The gearmotor that swings our robot's arm stands on top of the deck and needs protecting from rain, hosing and knocks. Take the output axis at the deck's surface as datum, x toward the rear. The gearbox is 50 × 50 mm and 38 mm high, centred on the axis. The motor, 35 mm in diameter with its middle 19 mm up, runs back to x = 80. Its lead enters the deck through a hole at x = 42, y = 25.

The turning disc under the arm comes to x = -30, the battery hatch starts at x = 93, and a switch keeps you within 59 mm to one side. The arm passes 48 mm above the deck. The deck is 6 mm aluminium and can be tapped where you like. 60 a year.

The cover has to fit closely, because the disc is 5 mm from the gearbox and the arm passes 10 mm above it. I mill it from a block of 6061. At 60 a year a casting die doesn't pay, and a folded box would need welded corners and a flange for which there is no room at the disc.

The outline has six sides and follows gearbox and motor. Its front face stands at x = -29, 1 mm off the disc. Walls and roof are 2.5 mm. Only outside the sunk screw heads is the wall thinner: 2 mm at the front pair and 1 mm at the rear pair. A hard knock there can dent the screw's hole, but the 2 mm of boss behind it keep the inside closed. The cover is 44 mm high and, on a gasket squeezed to 0.8 mm, leaves about 3 mm under the arm and 4 mm over the gearbox.

Four M4 screws stand in corner bosses. Their heads are sunk 20 mm, so a 30 mm screw reaches the deck and nothing sticks up under the arm. Water will stand in these holes, and the threads go right through the deck, so the screws get threadlocker, which seals them. Inside corners of at least 6.5 mm let a 12 mm cutter reach the full 41.5 mm depth.

The model, in CadQuery:

```python
"""Drive cover."""

import cadquery as cq

CLEAR = {3: 3.4, 4: 4.5, 5: 5.5, 6: 6.6, 8: 9}
CAP_HEAD = {3: 5.5, 4: 7, 5: 8.5, 6: 10}

DRIVE_COVER_SCREWS = [(18, -41), (18, 41), (80, -25), (80, 25)]


def drive_outline(wall=0):
    points = [(-19, -22), (18, -37), (77, -21), (77, 21), (18, 37), (-19, 22)]
    return cq.Workplane("XY").polyline(points).close().offset2D(10 - wall)


def pocket(wall, boss, corner, depth):
    """The room inside the wall less its bosses, with the corners that a cutter leaves."""
    bosses = cq.Workplane("XY").pushPoints(DRIVE_COVER_SCREWS).circle(boss + corner).extrude(depth)
    # where the centre of the cutter can go
    reach = drive_outline(wall + corner).extrude(depth).cut(bosses)
    return reach.faces(">Z").wires().toPending().offset2D(corner).extrude(-depth, combine=False)


result = (
    drive_outline()
    .extrude(44)
    .cut(pocket(2.5, 6, 6.5, 41.5))
    .faces(">Z")
    .workplane(origin=(0, 0, 0))
    .pushPoints(DRIVE_COVER_SCREWS)
    .cboreHole(CLEAR[4], CAP_HEAD[4] + 1, 20)
)
```
